This plate lies on the back of the hand and carries a finger-moving servo; 30 a year. Datum: the wrist linkage's pivot, x to the fingertips, y away from the thumb, z up.

- Skin at z −20, under 2 mm of padding. Nearest knuckles at x 48.
- Pivot bracket: 35 × 27 base, underside at z −14, four M2.5 screws on 27 × 19.
- Servo: axis along y at x 61, z 1.5; case 27 thick, centred on y 0, 21.5 high, rising 8° forward. Two M2 through holes lie 13 and 27.5 behind the axis, 8.25 below it, in notches 4.4 wide. Its tail is held elsewhere.
- Crank peg: 4 mm round, y 5 to 13, 16.9 from the servo axis. Stop it at −35° and about +22° from x, the upper end adjustable. Stall puts 65 N on it.
- Straps 16 wide, from x −17 and x 22; the second slides 8 back.
- One 3.2 mm lead passes on the +y side.

The servo overhangs the knuckles, so the plate must hold it from behind and leave the skin before x 48. The shell is flat, 2.5 mm thick and 56 mm wide, and stops at x 42. A 30 mm wide spine, 4 mm thick with the shell, runs from the bracket to the servo.

There a cradle 21 mm long supports the case. Small lugs fill its notches, and two through screws enter inserts in a 3 mm cheek on the far side. That cheek runs forward past the servo's nose and carries both stops for the peg. The lower lug is fixed. The upper one has an M3 insert for a screw, which sets the end of travel for each patient.

The palm strap's slot is 25 mm long for a 16 mm strap, so that it can slide 8 mm back. A clip holds the lead. Its middle is at x 11, where it stands behind the slot on the +y side and clears it by 0.5 mm; at x 16 it would stand in the slot, and the strap would slide back only 4 mm.

Cradle, stops and shell in one piece suit printing in PA12; a mould would need several slides.

The model, in CadQuery:

```python
"""Hand plate."""

import math
import cadquery as cq

FINGER_SERVO_AT, FINGER_SERVO_SLOPE = cq.Vector(61, 0, 1.5), 8  # from the hand pivot
CRANK_SLOPE = 29
CRANK_DOWN, CRANK_UP = -45, 12  # knuckles 77 degrees bent, and flat
SERVO_T = 27
SERVO_W = 21.5
SERVO_HOLES = [(x, y) for x in (-13, -27.5) for y in (-8.25, 8.25)]
NOTCH_W, NOTCH_BACK, NOTCH_FRONT = 4.4, 5.2, 2
STOP_SCREW_D = 3
STOP_INSERT_L = 4
INSERT_WALL = 1  # a heat-set insert's hole is its thread plus this
LEAD_D, LEAD_BEND = 3.2, 10  # four cores of 0.2 mm2, each 1 across, in a jacket 0.4 thick
BASE_W = 27
BASE_T = 2.5
PIVOT_H = 11.5
FOOT_HOLES = [(x, y) for x in (-13.5, 13.5) for y in (-9.5, 9.5)]
PEG_AT = cq.Vector(16, 0, -5.5)
PEG_D = 4
LUG_FROM, STOP_LUG, STOP_SCREW_Y, STOP_SCREW_TILT, STOP_GAP = 7.5, (7, 5, 1), 11, 20, 1  # the two stops for the crank's peg
LOOP_L = 10
BLOCK_T = 4
SHELL_T = 2.5
PAD_T = 2
BLOCK_TOP = -PIVOT_H - BASE_T
SKIN = BLOCK_TOP - BLOCK_T - PAD_T
WING, STRAP_SLOT, RIM = 9, 3, (5, 3.5, 1.5)  # a flat wing at each side has the slots and ends in a round rim (width, height, radius)
SLOT_FROM, STRAP_PLAY = WING - RIM[0] - STRAP_SLOT, 0.5
PALM_FLAT = 19  # half the flat back
PLATE_FROM = -21
PLATE_TO = 42
HEEL_STRAP = (-17, -1)
PALM_STRAP = (22, 38)
PALM_SLOT = (PALM_STRAP[0] - 8, PALM_STRAP[1])  # on a short palm the strap slides back
BLOCK_END = 19.5
SPINE_END = 40
SEAT_POCKETS, FLOOR_T = [(20, 23), (31, 12)], 1.6  # under the bracket, between its four inserts; the floor there
CRADLE_WALL, CRADLE_PLAY = 3, 0.1
CLIP_T, CLIP_PITCH, CLIP_MOUTH, CLIP_LIP = 4, 4.6, 2.7, 2.4
HAND_CLIP = cq.Vector(11, 2 * LEAD_BEND, -10.5)  # behind the palm strap's slot


def frame(point, slope):
    """A place at the point, whose x rises by the slope."""
    return cq.Location(point, (0, 1, 0), -slope)


Z_TO_FAR = cq.Location((0, 0, 0), (1, 0, 0), -90)
FINGER_SERVO = frame(FINGER_SERVO_AT, FINGER_SERVO_SLOPE) * cq.Location((0, -SERVO_T / 2, 0)) * Z_TO_FAR  # from the hand pivot
CRADLE_HOLES = [(x, y) for x, y in SERVO_HOLES if y > 0]


def cut_at_straps(straps, reach):
    """What is cut from both wings at each strap, outward from the slot's inner edge."""
    cuts = cq.Workplane("XY")
    y = PALM_FLAT + SLOT_FROM + reach / 2
    for start, end in straps:
        cuts = cuts.union(
            cq.Workplane("YZ", origin=(start - STRAP_PLAY, 0, 0))
            .pushPoints([(-y, SKIN + PAD_T), (y, SKIN + PAD_T)])
            .rect(reach, 4 * SHELL_T)
            .extrude(end - start + 2 * STRAP_PLAY)
        )
    return cuts


def half_shell(start, end, straps):
    """Lies open on the back of a limb of any width; the straps pass round its rims and take up the girth."""
    rim_y, rim_z = PALM_FLAT + WING - RIM[0] / 2, SKIN + PAD_T + RIM[1] / 2
    rims = (
        cq.Workplane("YZ", origin=(start, 0, 0))
        .pushPoints([(-rim_y, rim_z), (rim_y, rim_z)])
        .rect(RIM[0], RIM[1])
        .extrude(end - start)
        .edges("|X")
        .fillet(RIM[2])
    )
    outline = (
        cq.Workplane("XY", origin=((start + end) / 2, 0, 0))
        .rect(end - start, 2 * (PALM_FLAT + WING) + 1)
        .extrude(2 * SKIN)
        .edges("|Z")
        .fillet(3)
    )
    return (
        cq.Workplane("XY", origin=((start + end) / 2, 0, SKIN + PAD_T))
        .rect(end - start, 2 * rim_y)
        .extrude(SHELL_T)
        .cut(cut_at_straps(straps, STRAP_SLOT + RIM[0]))
        .union(rims)
        .intersect(outline)
    )


def bracket_block(end):
    """The flat seat under a bracket; it runs on to x = end."""
    return (
        cq.Workplane("XY", origin=((end - BLOCK_END) / 2, 0, BLOCK_TOP))
        .rect(end + BLOCK_END, BASE_W + 3)
        .extrude(-BLOCK_T + 0.5)
        .edges("|Z")
        .fillet(3)
    )


def seat_hollows():
    """What is cut from a bracket's seat: holes for the inserts, and a pocket that the bracket's base bridges."""
    seat = cq.Workplane("XY", origin=(0, 0, BLOCK_TOP))
    hollows = seat.pushPoints(FOOT_HOLES).circle((2.5 + INSERT_WALL) / 2).extrude(-BLOCK_T - 1)
    for size in SEAT_POCKETS:
        pocket = (
            cq.Workplane("XY", origin=(0, 0, BLOCK_TOP))
            .rect(*size)
            .extrude(FLOOR_T - BLOCK_T)
            .edges("|Z")
            .fillet(2)
        )
        hollows = hollows.union(pocket)
    return hollows


def clip_hollow(plane):
    """What is cut to leave an open ring that grips the lead's jacket; its mouth, with a lead-in, is toward the plane's +y, which is up on this plate."""
    half = [(CLIP_MOUTH / 2, 0), (CLIP_MOUTH / 2, CLIP_LIP - 0.7), (CLIP_MOUTH / 2 + 0.4, CLIP_LIP + 0.1)]
    mouth = cq.Workplane(plane).polyline(half + [(-x, y) for x, y in reversed(half)]).close().extrude(CLIP_T, both=True)
    return cq.Workplane(plane).circle(LEAD_D / 2).extrude(CLIP_T, both=True).union(mouth)


def crank_stop(swing, tilt):
    """From the hand pivot: where the crank's peg is met at this swing, with z pointing away from it; the tilt leans z toward the servo's axis."""
    peg = frame(FINGER_SERVO_AT, CRANK_SLOPE + swing) * cq.Location(PEG_AT)
    return peg * frame((0, 0, 0), math.degrees(math.atan2(PEG_AT.z, PEG_AT.x)) + tilt) * cq.Location((0, 0, PEG_D / 2))


def seen(place, x, z):
    """A point of the place, in a section along the hand."""
    point = (place * cq.Location((x, 0, z))).toTuple()[0]
    return point[0], point[2]


UPPER_STOP, LOWER_STOP = crank_stop(CRANK_UP, STOP_SCREW_TILT), crank_stop(CRANK_DOWN, 180)
STOP_SEAT = UPPER_STOP * cq.Location((0, STOP_SCREW_Y, STOP_GAP + STOP_LUG[1]))

servo, belly, far = cq.Plane(FINGER_SERVO), SERVO_W / 2 + 0.05, SERVO_T + CRADLE_PLAY
rear, front = (x + s * NOTCH_W * 3 / 4 for (x, _), s in zip(sorted(CRADLE_HOLES), (-1, 1)))
(wide, thick, lug_r), top, cheek_y = STOP_LUG, SKIN + PAD_T + SHELL_T, far + CRADLE_WALL - SERVO_T / 2
axis = frame(FINGER_SERVO_AT, FINGER_SERVO_SLOPE)
upper = UPPER_STOP * cq.Location((0, 0, STOP_GAP + thick / 2))
lower = LOWER_STOP * cq.Location((0, 0, thick / 2))

# cradle under the finger servo
plate = (
    cq.Workplane(servo)
    .moveTo(rear, belly)
    .rect(front - rear, 2 * BLOCK_T, centered=False)
    .extrude(far)
)

# its far cheek runs on past the nose and carries the crank's stops
cheek = (
    cq.Workplane("XZ", origin=(0, cheek_y, 0))
    .polyline([
        seen(axis, rear, NOTCH_W * 3 / 4 - CRADLE_HOLES[0][1]),
        seen(axis, rear, -belly - 2 * BLOCK_T),
        seen(axis, front, -belly - 2 * BLOCK_T),
        seen(lower, 0, thick / 2),
        seen(lower, 0, -thick / 2),
        seen(upper, wide / 4, -thick / 2),
        seen(upper, -wide / 4, thick / 2),
    ])
    .close()
    .extrude(CRADLE_WALL)
    .edges("|Y")
    .edges("<X")
    .fillet(2)
)
plate = plate.union(cheek)

stop_lug = (
    cq.Workplane("XZ", origin=(0, cheek_y, 0))
    .rect(wide, thick)
    .extrude(cheek_y - LUG_FROM)
    .edges("|Y")
    .fillet(lug_r)
)
for place in (upper, lower):
    plate = plate.union(cq.Workplane(obj=stop_lug.val().moved(place)))
plate = plate.copyWorkplane(cq.Workplane(cq.Plane(STOP_SEAT))).cboreHole(
    STOP_SCREW_D + 0.4, STOP_SCREW_D + INSERT_WALL, STOP_INSERT_L, thick + STOP_GAP + 1
)

# lugs in the case's notches, for two through screws
for start, end in ((0, NOTCH_FRONT - CRADLE_PLAY), (SERVO_T - NOTCH_BACK + CRADLE_PLAY, far)):
    notch_w = NOTCH_W - 2 * CRADLE_PLAY
    plate = plate.union(
        cq.Workplane(servo)
        .workplane(offset=start)
        .pushPoints([(x, y + 2) for x, y in CRADLE_HOLES])
        .slot2D(4 + notch_w, notch_w, 90)
        .extrude(end - start)
    )
plate = (
    plate.copyWorkplane(cq.Workplane(servo).workplane(offset=far + CRADLE_WALL))
    .pushPoints(CRADLE_HOLES)
    .cboreHole(2.2, 2 + INSERT_WALL, CRADLE_WALL, 2 * SERVO_T)
)

clip = (
    cq.Workplane("XY", origin=(HAND_CLIP.x, HAND_CLIP.y, HAND_CLIP.z + CLIP_LIP))
    .rect(CLIP_T, CLIP_PITCH * 4 / 3)
    .extrude(-LOOP_L)
    .cut(clip_hollow(cq.Plane(HAND_CLIP, (0, 1, 0), (1, 0, 0))))
)
plate = plate.union(clip)

below = cq.Workplane("XY", origin=(0, 0, top - SHELL_T / 2)).rect(300, 300).extrude(-30)
plate = plate.cut(below)
# past the plate's end it stays clear of the knuckles
knuckles = (
    cq.Workplane("XY", origin=(PLATE_TO + SERVO_T, 0, top + 0.5))
    .rect(2 * SERVO_T, 2 * SERVO_T)
    .extrude(-BLOCK_T)
)
plate = plate.cut(knuckles)

plate = (
    plate.union(half_shell(PLATE_FROM, PLATE_TO, (HEEL_STRAP, PALM_SLOT)))
    .union(bracket_block(SPINE_END))
    .cut(seat_hollows())
)

result = plate
```
